A ball screw in a lifting drive is turned through a spur gear on its front end. Distances run forward from the front face of the screw's bearing.

- Shaft 17 mm, ending at 29 mm, with a 5 x 5 mm key from 2 to 27 mm and an M6 end thread. A 24 mm washer clamps the gear back against the bearing's inner ring.
- Pinion: module 2, 20 teeth, 20° pressure angle, from 14 to 30 mm, 70 mm from the shaft's axis.
- The bearing housing reaches to 6 mm and has a 34 mm hole.
- The bearing's inner ring is 24.4 mm across. Round it the shields lie 0.4 mm back, and the outer ring's face begins at 32.6 mm.
- A cover leaves a radius of 53.5 mm, up to 32 mm forward.
- Torque 29 Nm rated, 58 Nm peak, both ways, at 120 rpm; greased.
- 600 needed a year.

The centre distance of 70 mm fixes 50 teeth of module 2, a ratio of 2.5. At 29 Nm the teeth carry 580 N. On a 16 mm face that is about 45 MPa in bending with a form factor of 0.4, and twice that at peak. Heat-treated 42CrMo4 has ample reserve and can still be hobbed, so no hardening follows to distort the teeth.

A 28 mm hub, 14 mm long, reaches back through the housing's 34 mm hole to the bearing's inner ring. The end washer thus clamps ring and gear together without a separate spacer. Over the keyway the hub keeps about 3 mm of wall. It is wider than the inner ring, but runs 0.4 mm clear of the shields and stays 2.3 mm inside the outer ring's face, so it touches only the ring that turns with it.

The gear ends 1 mm beyond the shaft, so the washer bears on the gear. Both ends of the bore are chamfered.

The model, in build123d:

```python
"""Lift gear. z runs forward from the back of the teeth, which lies 14 mm ahead of the bearing's front face."""

import math
from functools import cache
from build123d import *

FORE = (1, 0, 0)
LEFT = (0, 1, 0)
UP = (0, 0, 1)
DOWN = (0, 0, -1)
LEAD_IN = 0.5  # chamfer at the mouth of a seat
PLATE = 6
BULKHEAD_X = 250
KEY = 5
JOURNAL = (17, 40, 12)
SHIM = (30, 35, 2)  # width, height and thickness of the shims behind the bearing housing
HEAD_X = BULKHEAD_X + PLATE + SHIM[2]
HEAD_T = 30
LIFT_MODULE = 2
LIFT_TEETH = (20, 50)
LIFT_FACE = 16
LIFT_GEAR_X = HEAD_X + HEAD_T + 8
BACKLASH = 0.15
UNDER = (Align.CENTER, Align.CENTER, Align.MAX)


def at(x, y, z, axis=UP, across=None):
    """A place whose z points along axis, and whose x points across."""
    return Plane((x, y, z), x_dir=across or (LEFT if abs(axis[0]) > 0.9 else FORE), z_dir=axis).location


def holes(places, d, depth):
    with Locations(*places):
        Cylinder(d / 2, depth, align=UNDER, mode=Mode.SUBTRACT)


def lead_in(places, d):
    with Locations(*places):
        Cone(d / 2, d / 2 + LEAD_IN, LEAD_IN, align=UNDER, mode=Mode.SUBTRACT)


def keyway(bore, length):
    """DIN 6885 keyway through a hub that stands on z = 0."""
    Box(bore / 2 + 2.3, KEY, length, align=(Align.MIN, Align.CENTER, Align.MIN), mode=Mode.SUBTRACT)


def teeth(module, count):
    """Involute teeth of 20 degrees; one tooth points along x."""
    pitch = module * count / 2
    base, root, tip = pitch * math.cos(math.radians(20)), pitch - 1.25 * module, pitch + module
    involute = lambda r: math.sqrt((r / base) ** 2 - 1) - math.acos(base / r)
    half = lambda r: (math.pi * module - BACKLASH) / 4 / pitch + involute(pitch) - involute(max(r, base))
    polar = lambda r, a: Vector(r * math.cos(a), r * math.sin(a))
    low, step, edges = max(base, root), 2 * math.pi / count, []
    for a in (k * step for k in range(count)):
        for hand in (-1, 1):
            edges.append(Edge.make_three_point_arc(*[polar(r, a + hand * half(r)) for r in (low, pitch, tip)]))
            if root < low:
                edges.append(Edge.make_line(polar(root, a + hand * half(low)), polar(low, a + hand * half(low))))
        edges.append(Edge.make_three_point_arc(*[polar(tip, a + k * half(tip)) for k in (-1, 0, 1)]))
        edges.append(Edge.make_three_point_arc(polar(root, a + half(low)), polar(root, a + step / 2), polar(root, a + step - half(low))))
    return Face(Wire(edges))


def spur_gear(module, count, face, bore, hub=0):
    """Teeth from z = 0 to face; the hub, if any, lies below."""
    with BuildPart() as part:
        extrude(teeth(module, count), amount=face, dir=UP)
        if hub:
            Cylinder(14, hub, align=UNDER)
        holes([Pos(0, 0, face)], bore + 0.02, face + hub)
        lead_in([Pos(0, 0, face), at(0, 0, -hub, DOWN)], bore + 0.02)
        with Locations((0, 0, -hub)):
            keyway(bore, face + hub)
    return part.part


GEAR_HUB = LIFT_GEAR_X - HEAD_X - 2 * JOURNAL[2]


@cache
def make_lift_gear():
    return spur_gear(LIFT_MODULE, LIFT_TEETH[1], LIFT_FACE, JOURNAL[0], GEAR_HUB)


result = make_lift_gear()
```
